Design the plate that ties each end of a cross tube to the upright post of a robot's portal, 200 a year, for outdoor use. The post's face is 120 mm wide and 3 mm thick, and has six M10 threads in two columns 38 mm either side of its centreline, at heights of −38, 0 and 38 mm from the tube's axis; the aluminium tube, 60 × 120 mm with its 120 mm upright and its face flush with the post's, ends 62 mm from that centreline, and the plate is to be fixed to it for good. The joint passes 5.2 kN along the tube, and must not slip once the portal has been squared on site.

The tube is aluminium and the plate stays on it for good, so I make it of 8 mm 6061-T6, laser cut and welded to the tube's face.

It is 200 mm long. 84 mm lie on the tube, and the rest covers the post to within 6 mm of its far edge. At 106 mm high it leaves 7 mm of tube above and below, so a fillet weld can run along both long edges.

The six screw holes are 11 mm, which lets the fitter square the portal before tightening. That same play could slip later. So two 12 mm pin holes sit between the columns, 38 mm above and below the axis, and are drilled together with the post once everything stands square. If the screws' grip failed, each pin would carry 2.6 kN, or 72 MPa of bearing pressure in the 3 mm wall.

The model, in CadQuery:

```python
"""Lap plate."""

import cadquery as cq

TUBE_H = 120
LAP_T, LAP_L, LAP_PITCH = 8, 200, 38
LAP_PIN_D = 12
LAP_BOLTS = [(side * LAP_PITCH, row * LAP_PITCH) for side in (1, -1) for row in (-1, 0, 1)]
LAP_PINS = [(0, side * LAP_PITCH) for side in (1, -1)]
CLEARANCE = {3: 3.4, 4: 4.5, 5: 5.5, 6: 6.6, 8: 9, 10: 11, 12: 13.5, 16: 17.5}

plate = (
    cq.Workplane("XY")
    .center(LAP_L / 2 - TUBE_H / 2 + 6, 0)
    .rect(LAP_L, TUBE_H - 14)
    .extrude(LAP_T)
    .edges("|Z")
    .fillet(4)
    .faces(">Z")
    .workplane(origin=(0, 0, 0))
    .pushPoints(LAP_BOLTS)
    .hole(CLEARANCE[10])
    .pushPoints(LAP_PINS)
    .hole(LAP_PIN_D)
)

result = plate
```
